At each corner of a wall printer's trolley, a part on the outside of the 30 x 30 frame bar hangs the running gear beside the rail. Taking heights from the bar's middle, where there is an M8 thread 15 mm from the corner and a T-slot beyond it, the rail's top lies 51 mm down, its underside 81 mm down, and fixed arms on the floor pass 108 mm down; the part carries a 32 mm wheel on an M8 axle with its middle 19 mm inboard, and below the rail a 24 mm roller on an eccentric with a 7.1 mm spigot and 0.8 mm throw. Expect 270 N on the wheel, 120 N on the roller and 600 N edge-on from an end buffer 66 mm down; 800 a year, half of them for left-hand corners.

Left and right corners differ only by a mirror, so a flat plate with plain through holes can simply be turned over, and one part serves all four. It is laser cut from 6 mm S235 and painted, 95 x 120 mm. The eccentric's spigot has only 0.1 mm of play, which a coat of 0.06 mm on the hole's wall would use up, so the holes for eccentric and axle are cleared with 7.2 and 8.2 mm drills after painting.

The holes follow from the rail. The axle sits a wheel radius above the rail's top, 51 - 16 = 35 mm down, and the roller a radius below its underside, 93 mm down. The eccentric's 7.2 mm hole is set 0.8 mm to one side of the axle's line. In mid-setting the roller then hangs straight below the wheel, and a quarter turn either way raises or lowers it by the full throw.

The plate ends 105 mm down, 3 mm above the floor arms. One M8 and two M5 screws hold it to the bar. The wheel's overhang, 19 mm to the plate's face and 3 mm more to its middle, bends it. Counting only the 44 mm of width centred on the axle, less the hole, that makes 270 x 22 / 215 = 28 MPa at the axle hole, where S235 yields at 235 MPa.

The part in OpenSCAD (millimetres):

```openscad
// Wheel plate.

$fn = 96;
eps = 0.01;

clear_5 = 5.5;
clear_8 = 9;
bar = 30;
rail_z = 57;
rail_top = rail_z + bar / 2;
frame_z = 123;
wheel_plate_l = 95;
wheel_plate_h = 120;
wheel_plate_t = 6;
wheel_plate_nuts = [48, 80];
axle_x = 22;
axle_hole = 8.2;
wheel_d = 32;
wheel_z = rail_top + wheel_d / 2;
under_d = 24;
eccentric_hole = 7.2;
throw = 0.8;
under_press = 0.04;  // the roller's tyre flattens by this much against the rail
under_z = rail_z - bar / 2 - under_d / 2 + under_press;
bottom_r = 14;
top_r = 3;

module outline() {
    top = bar / 2;
    bottom = top - wheel_plate_h;
    hull() {
        for (x = [bottom_r, wheel_plate_l - bottom_r])
            translate([x, bottom + bottom_r]) circle(r = bottom_r);
        for (x = [top_r, wheel_plate_l - top_r])
            translate([x, top - top_r]) circle(r = top_r);
    }
}

module hole(x, y, d) {
    translate([x, y, 0])
        cylinder(d = d, h = wheel_plate_t + 2 * eps, center = true);
}

// y from the middle of the frame's bars.
module wheel_plate() {
    difference() {
        linear_extrude(wheel_plate_t, center = true) outline();
        hole(bar / 2, 0, clear_8);
        for (x = wheel_plate_nuts) hole(x, 0, clear_5);
        hole(axle_x, wheel_z - frame_z, axle_hole);
        hole(axle_x + throw, under_z - frame_z, eccentric_hole);
    }
}

wheel_plate();
```
